A small controller box sits behind a stepper motor. This lid closes the box's front and is all that holds the box, about 0.15 kg, to the motor.

Datum: the motor's axis; y across, z up.

- Motor: rear face 42.3 mm square, M3 threads 4.5 mm deep at (±15.5, ±15.5).
- Box: 58 × 42 mm outside, corners cut by 2.5 mm; M2.5 threads 7 mm deep at (±25.5, ±17.5).
- Lead cover: lies beside the motor from y 21.5 to 29.5. It is held by 2.2 mm tapping screws at (24.8, ±6), and has a round bush of 5.8 mm at (24.5, 0) that protects the leads where they enter the box. The bush is open toward the motor, and the leads are laid in from that side.
- The motor's leads come with their plug on, about 10 × 5 mm, and must get into the box.

200 a year, indoors, near solvent ink.

Everything the lid touches is flat, so it is a flat sheet with holes: 5052, 2 mm thick, laser cut to the box's outline and anodised. An M3 × 6 screw from inside the box then enters the motor by 4 mm of its 4.5.

There are four 3.4 mm holes for the motor, four of 2.9 mm for the box and two of 2.4 mm for the lead cover.

The plug decides the last opening. A round hole that fits the 5.8 mm bush would not pass it, so the hole is stretched into a slot 17.8 × 6.3 mm, running from the bush toward the motor's axis. The plug goes through before the lid is on the motor. Then the motor covers the slot up to y 21.15, and the bush lines the end that stays open. The slot stops 1.35 mm from the lid's edge, the narrowest strip of metal in it.

The part in FreeCAD (millimetres):

```python
"""Front lid."""

import FreeCAD as App
import Part
from FreeCAD import Vector

CLEAR = {2: 2.4, 2.5: 2.9, 3: 3.4, 4: 4.5, 5: 5.5, 6: 6.6}
MOTOR_HOLES = [(y, z) for y in (-15.5, 15.5) for z in (-15.5, 15.5)]
CASE_W = 58
CASE_H = 42
CASE_CORNER = 2.5
LID_T = 2
CASE_SCREWS = [(y, z) for y in (-25.5, 25.5) for z in (-17.5, 17.5)]
COVER_SCREWS = [(24.8, -6), (24.8, 6)]
LEAD_HOLE_AT = (24.5, 0)
LEAD_HOLE = 6.3
LEAD_SLOT_END = 13


def mirrored(half):
    """A closed outline from its half on +y."""
    return [*half, *[(-y, z) for y, z in reversed(half)], half[0]]


CASE_SECTION = mirrored([(CASE_W / 2 - CASE_CORNER, -CASE_H / 2), (CASE_W / 2, CASE_CORNER - CASE_H / 2), (CASE_W / 2, CASE_H / 2 - CASE_CORNER), (CASE_W / 2 - CASE_CORNER, CASE_H / 2)])
FRONT_LID_HOLES = [(CASE_SCREWS, CLEAR[2.5]), (MOTOR_HOLES, CLEAR[3]), (COVER_SCREWS, CLEAR[2])]
LEAD_SLOT_AT, LEAD_SLOT = ((LEAD_HOLE_AT[0] + LEAD_SLOT_END) / 2, LEAD_HOLE_AT[1]), (LEAD_HOLE_AT[0] - LEAD_SLOT_END + LEAD_HOLE, LEAD_HOLE)


def lid(holes):
    """A lid lying flat: its x is the datum's y, its y is the datum's z, and the motor goes on its upper face."""
    outline = Part.makePolygon([Vector(y, z, 0) for y, z in CASE_SECTION])
    sheet = Part.Face(outline).extrude(Vector(0, 0, LID_T))
    drills = [Part.makeCylinder(d / 2, LID_T, Vector(y, z, 0)) for places, d in holes for y, z in places]
    return sheet.cut(drills)


def slot(at, size):
    """A round-ended slot along x, as deep as the lid, from its centre and its overall size."""
    x, y = at
    r = size[1] / 2
    end = size[0] / 2
    a = Vector(x - end + r, y - r, 0)
    b = Vector(x + end - r, y - r, 0)
    c = Vector(x + end - r, y + r, 0)
    d = Vector(x - end + r, y + r, 0)
    outline = Part.Wire([
        Part.LineSegment(a, b).toShape(),
        Part.Arc(b, Vector(x + end, y, 0), c).toShape(),
        Part.LineSegment(c, d).toShape(),
        Part.Arc(d, Vector(x - end, y, 0), a).toShape(),
    ])
    return Part.Face(outline).extrude(Vector(0, 0, LID_T))


result = lid(FRONT_LID_HOLES).cut(slot(LEAD_SLOT_AT, LEAD_SLOT))
Part.show(result)
```
